Four of these hang a 41 kg mower deck, engine included, from the ends of its lifting arms, and each must let the deck ride up 20 mm when it touches the ground. With the deck hanging, its upper face lies 49.6 mm below the centre of an 11.92 mm crosswise pin; a 30 mm square stiffening tube lies on the deck and ends against the hanger's inner side, its centre 29.3 mm ahead of the pin at two places and 48.3 mm ahead at the other two, and one shape should serve all four. On a 45 degree bank the deck's side load of 284 N may fall on one hanger at the pin, a jolt may put 400 N on it vertically, and a 6 mm arm swings beside it; wet clippings collect there, and 2,000 are needed a year.

The hanger is a flat job, so I cut it from 6 mm S235 plate by laser and weld it upright on the deck. An upright slot, 12.3 mm wide with 20 mm between its end centres, gives the float. The pin rests at the top of the slot, under nearly 9 mm of steel.

The side load decides the thickness. Near the slot's lower end about 23 mm of width is left, with a modulus of 140 mm³; 284 N acting 19 mm higher gives about 39 MPa.

The foot runs from 68 mm ahead of the pin to 30 mm behind it. Its front part is 30 mm high, as tall as the tube, and long enough to close the tube's end in either position. That makes all four pieces alike, and the plate has no left or right hand.

CAD program (CadQuery, mm):

```python
"""Deck hanger. The pin lies at the top of its slot; the foot takes the end of a deck tube."""

from math import cos, radians, sin
import cadquery as cq


def sind(a): return sin(radians(a))


def cosd(a): return cos(radians(a))


def polar(r, a, centre=(0, 0)): return centre[0] + r * cosd(a), centre[1] + r * sind(a)


TUBE = 30
FRONT_PIVOT = (-285, 304)
PIVOT_Z = FRONT_PIVOT[1]
CRANK_T = 6
ARM_L, ARM_DROOP = 175, 10
FLOAT, FLOAT_SLOT = 20, 12.3  # the deck hangs in slots and rides up over the ground
ARM_TIP = polar(ARM_L, -ARM_DROOP)
HANG_Z = PIVOT_Z + ARM_TIP[1]
DECK_Z = 224
HANGER_FOOT = (-68, 30)

high, r, (front, rear) = HANG_Z - DECK_Z, 15, HANGER_FOOT
shoulder = TUBE - high
hanger = (
    cq.Workplane("XY")
    .moveTo(r, 0)
    .threePointArc((0, r), (-r, 0))
    .lineTo(-r, shoulder)
    .lineTo(front, shoulder)
    .lineTo(front, -high)
    .lineTo(rear, -high)
    .close()
    .moveTo(0, -FLOAT / 2)
    .slot2D(FLOAT + FLOAT_SLOT, FLOAT_SLOT, 90)
    .extrude(CRANK_T / 2, both=True)
    .edges(cq.selectors.NearestToPointSelector((-r, shoulder, 0)))
    .fillet(8)
)

result = hanger
```
